- Closes a joint's motor at the rear; holds the shaft's rear bearing, the brake solenoid and two encoder heads.
- Datum: the housing's ledge, z = 0, plus to the rear. Bore 48 H6 below it, room of Ø69 above.
- Bearing 17 × 26 × 5 from z = 6 to 11, free to slide; a 1 mm wave spring behind it pushes with 50 N.
- Brake star, Ø42, turns at z = 1.4 to 2.4. The winding, Ø46.8, ends at z = −3.
- Solenoid: M6 thread, 19.4 from the axis at 120°, seated at z = 13. Side load 15 N, and an estimated 240 N in a stop from full speed.
- Encoder heads: seated at z = 13; two M2 screws 10 apart, 18.4 out at 240°.
- On Ø57: three M3 standoffs at 60°, 180° and 300°, and a 3 mm dowel at 90°.
- Wires pass at 0° in a channel 16 wide, outside radius 25.5.
- Must lift off over a Ø20 magnet ring.
- 150 a year.

A bell shape answers the stack: the star turns inside it and the sensors sit on its roof. The inside is Ø45.4, which clears the star by 1.7 mm.

The roof runs from z = 6 to 13. Its 7 mm hold the bearing, the wave spring and a 1 mm lip that backs the spring, and give the solenoid a full M6 thread. The lip's hole is Ø21, so the cover lifts off over the magnet ring. The bearing's seat is Ø26.01, which lets the spring slide it.

Below the ledge a 2.5 mm pilot of Ø48.02 pushes into the housing and stops 0.5 mm above the winding. Pilot and seat are turned in one chucking to keep the bearing on the axis. A 4 mm flange takes standoffs and dowel, and is notched 16 mm wide for the wires. Aluminium 6061 is turned, milled, drilled and anodised.

CAD program (build123d, mm):

```python
"""Small motor cover. The housing's ledge, z = 0 in the brief, is at z = 12 here; plus is to the rear in both."""

import math
from dataclasses import dataclass
from build123d import *

WRIST_OFFSET = 94.65
REGISTER_PRESS = 0.01  # on the radius of the pilots that set the motor shaft's axis
CLEAR = {2: 2.4, 3: 3.4, 4: 4.5}


@dataclass(frozen=True)
class Joint:
    """One size of joint module. Z is its axis and points to the lid, X points to the side port; the origin is where the two cross."""
    name: str
    # housing, lid and coupling
    r: float
    front: float
    rim: float
    top: float
    lid_wall: float
    lid_edge: float
    out: float
    port: float
    spigot_r: float
    spigot: float
    port_r: float
    skirt_r: float
    band_end: float
    screws: int
    m: int
    # the coupling's cone point screws: thread, and distance from the shoulder
    cone_m: int
    cone_at: float
    # strain wave reducer
    gear_r: float
    gear_face: float
    spline_r: float
    spline_t: float
    race_r: float
    race_t: float
    brim_t: float
    flex_r: float
    gear_back: float
    gear_circle: float
    out_circle: float
    out_screws: int
    gear_screw: int
    out_screw: int
    # its seals: O-rings by bore and cord, the lip seal by bore, outside and width
    seal: tuple
    flange_seal: tuple
    shaft_seal: tuple
    # motor
    seat: float
    stator_r: float
    stack: tuple
    coil: float
    rotor_r: float
    throat_r: float
    floor: float
    cover_pilot: float
    room_r: float
    channel: tuple
    # shaft
    bore_r: float
    nose_r: float
    nose_end: float
    hub_r: float
    core_r: float
    bearing: tuple
    front_bearing: float
    rear_bearing: float
    tube_bearing: tuple
    # brake, encoders and board
    flat: float
    circlip: tuple
    disc_t: float
    disc_r: float
    ring_r: float
    star_r: float
    tooth: tuple
    tooth_round: float
    clutch_spring: tuple
    pin_at: float
    pin_d: float
    solenoid: tuple
    bell_r: float
    encoder_r: float
    post_r: float
    post: float
    board_r: float

    @property
    def wire_r(self):
        return self.tube_bearing[0] / 2


SMALL = Joint(
    name="Small", r=37.5, front=-37.4, rim=25, top=55, lid_wall=2, lid_edge=5, out=49.5, port=WRIST_OFFSET - 49.5,
    spigot_r=32, spigot=8, port_r=25.5, skirt_r=36.5, band_end=-47.1, screws=8, m=3, cone_m=4, cone_at=4.5,
    gear_r=35, gear_face=-35.5, spline_r=25, spline_t=6.5, race_r=28, race_t=14.1, brim_t=2.4, flex_r=18, gear_back=-12,
    gear_circle=32, out_circle=22, out_screws=8, gear_screw=30, out_screw=20, seal=(52, 1.5), flange_seal=(37, 1), shaft_seal=(14, 20, 3),
    seat=-8, stator_r=25, stack=(-4, 6), coil=3, rotor_r=18, throat_r=24, floor=12, cover_pilot=2.5, room_r=34.5, channel=(16, -4, 18),
    bore_r=5.75, nose_r=7.5, nose_end=-24, hub_r=9.5, core_r=12, bearing=(17, 26, 5), front_bearing=-14, rear_bearing=18, tube_bearing=(9, 14, 4.5),
    flat=8.7, circlip=(18, 22.4, 1.1), disc_t=1.5, disc_r=15, ring_r=12, star_r=21, tooth=(3, 1.5), tooth_round=4, clutch_spring=(24.5, 29.5), pin_at=19.4, pin_d=3, solenoid=(12, 20, 6),
    bell_r=22.7, encoder_r=12.5, post_r=28.5, post=23, board_r=32.5)
DOWEL = 3
JOURNAL_PLAY = 0.005
COVER_FLANGE, NOTCH_ROUND, COVER_DOWEL = 4, 3.5, 90
POSTS = (60, 180, 300)
SOLENOID_ANGLE, HEAD_ANGLE = 120, 240
WAVE_SPRING, WAVE_SPRING_LAND = 1, 2.5  # fitted height, and width of its seat
ENCODER_GAP = 0.4
HEAD, HEAD_HOLES = (10, 16, 4.2), 10
DOWN = (Align.CENTER, Align.CENTER, Align.MAX)


def polar(r, angle, z=0.0):
    return r * math.cos(math.radians(angle)), r * math.sin(math.radians(angle)), z


def outline(*corners):
    """Corners (r, z) of a turned section; a third number chamfers that corner."""
    points = []
    for k, corner in enumerate(corners):
        here = Vector(*corner[:2])
        if len(corner) == 2:
            points.append(corner)
            continue
        for other in (corners[k - 1], corners[(k + 1) % len(corners)]):
            cut = here + (Vector(*other[:2]) - here).normalized() * corner[2]
            points.append((cut.X, cut.Y))
    return points


def section(points, rounds=(), plane=Plane.XZ):
    """The sketch of a turned section; rounds: (corner, radius)."""
    with BuildSketch(plane) as sketch:
        with BuildLine():
            Polyline(*points, close=True)
        make_face()
        for corner, radius in rounds:
            fillet(sketch.vertices().sort_by_distance(corner)[0], radius)
    return sketch.sketch


def drill(d, depth):
    Cylinder(d / 2, depth, align=DOWN, mode=Mode.SUBTRACT)


def cover_dowel(j, z):
    """It clocks the motor cover, which carries the brake's pin and the encoders' heads. Housing and cover are reamed together; the cover's hole is then opened to the dowel's size."""
    return Pos(*polar(j.post_r, COVER_DOWEL, z))


def cover_top(j):
    return j.rear_bearing + j.bearing[2] + WAVE_SPRING + 1


def bell_roof(j):
    return j.rear_bearing


def cover_seat(j):
    """The rear bearing slides in it."""
    return j.bearing[1] / 2 + JOURNAL_PLAY


def cover_outline(j):
    seat, top, pilot, bell = cover_seat(j), cover_top(j), j.floor - j.cover_pilot, j.bell_r + 2.3
    return outline((j.bell_r, pilot), (j.throat_r + REGISTER_PRESS, pilot, 0.3), (j.throat_r + REGISTER_PRESS, j.floor), (j.room_r - 1, j.floor), (j.room_r - 1, j.floor + COVER_FLANGE, 0.3),
                   (bell, j.floor + COVER_FLANGE), (bell, top, 0.3), (seat - WAVE_SPRING_LAND, top), (seat - WAVE_SPRING_LAND, top - 1), (seat, top - 1),
                   (seat, bell_roof(j), 0.3), (j.bell_r, bell_roof(j)))


def head_place(j):
    return Rot(0, 0, HEAD_ANGLE) * Pos(j.encoder_r + ENCODER_GAP + HEAD[0] / 2, 0, cover_top(j))


def head_holes(j):
    return [head_place(j) * Pos(0.5, side * HEAD_HOLES / 2, 0) for side in (-1, 1)]


def notch_floor(j):
    return j.throat_r + 1.5


def solenoid_place(j):
    return Pos(*polar(j.pin_at, SOLENOID_ANGLE, cover_top(j)))


j = SMALL

with BuildPart() as part:
    revolve(section(cover_outline(j)), Axis.Z)
    with BuildSketch(Plane.XY.offset(j.floor)):
        with Locations((notch_floor(j), 0)):
            RectangleRounded(30, j.channel[0], NOTCH_ROUND, align=(Align.MIN, Align.CENTER))
    extrude(amount=COVER_FLANGE, mode=Mode.SUBTRACT)
    with Locations(*[polar(j.post_r, a, j.floor + COVER_FLANGE) for a in POSTS]):
        drill(CLEAR[3], COVER_FLANGE)
    with Locations(cover_dowel(j, j.floor + COVER_FLANGE)):
        drill(DOWEL, COVER_FLANGE)
    with Locations(solenoid_place(j)):
        drill(j.solenoid[2], cover_top(j) - bell_roof(j))
    with Locations(*head_holes(j)):
        drill(2, cover_top(j) - bell_roof(j))

result = part.part
```
